The part is the middle of a small pulley that turns a shape memory wire through about 108°. It runs on an M5 screw between two glued flanges of 30 mm diameter and 3 mm thickness. The wire is 0.25 mm thick, reaches 90 °C, pulls with 8.7 N and should not be bent tighter than a 12.5 mm radius; friction and mass both matter, as the unit weighs only 60 g, and 4 are needed a year.

At 28 mm across, the core bends the wire to a 14 mm radius, above the 12.5 mm limit, and still leaves 1 mm of flange to hold it. A large core also lowers friction. The wire loads the screw with 2 × 8.7 × sin 54° = 14 N, and at a friction of 0.3 on a 2.5 mm radius that costs 14 × 0.3 × 2.5 / 14 = 0.75 N of pull.

Plywood takes the wire's heat where a PLA print would soften. I laser cut it 3 mm thick, so the groove is twelve wires wide and the wire touches one unbroken edge.

The flanges cover the faces, so the inside can be opened. Three windows between a 10 mm hub and a 3 mm rim, with 3 mm spokes and 1 mm corners, take out about 40 per cent of the wood. The bore is reamed to 5.1 mm, with a 0.3 mm lead-in.

The part in FreeCAD (millimetres):

```python
"""Upper core."""

import FreeCAD as App
import Part
from FreeCAD import Vector

PLY = 3
M5_PIVOT = 5.1
LEAD_IN = 0.3  # on the far side of each pivot
UPPER_CORE_D = 28
HUB_D, RIM_WIDTH = 10, 3  # the layers inside the stacks are lightened by windows between hub and rim
SPOKES, SPOKE_WIDTH, WINDOW_CORNER = 3, 3, 1


def pivot_holes(part, points, diameter):
    """Reamed holes with a lead-in on the far face, in the part that is being built."""
    for x, y in points:
        part = part.cut(Part.makeCylinder(diameter / 2, PLY, Vector(x, y, 0)))
        part = part.cut(Part.makeCone(diameter / 2 + LEAD_IN, diameter / 2, LEAD_IN, Vector(x, y, 0)))
    return part


diameter = UPPER_CORE_D
window_d = UPPER_CORE_D - 2 * RIM_WIDTH

disc = Part.makeCylinder(diameter / 2, PLY)

windows = Part.makeCylinder(window_d / 2, PLY).cut(Part.makeCylinder(HUB_D / 2, PLY))
spoke = Part.makeBox(diameter, SPOKE_WIDTH, PLY, Vector(0, -SPOKE_WIDTH / 2, 0))
for i in range(SPOKES):
    windows = windows.cut(spoke.rotated(Vector(0, 0, 0), Vector(0, 0, 1), i * 360 / SPOKES))

for window in windows.Solids:
    corners = [e for e in window.Edges if e.BoundBox.ZLength > PLY / 2]
    disc = disc.cut(window.makeFillet(WINDOW_CORNER, corners))

disc = pivot_holes(disc, [(0, 0)], M5_PIVOT)

result = disc
Part.show(result)
```
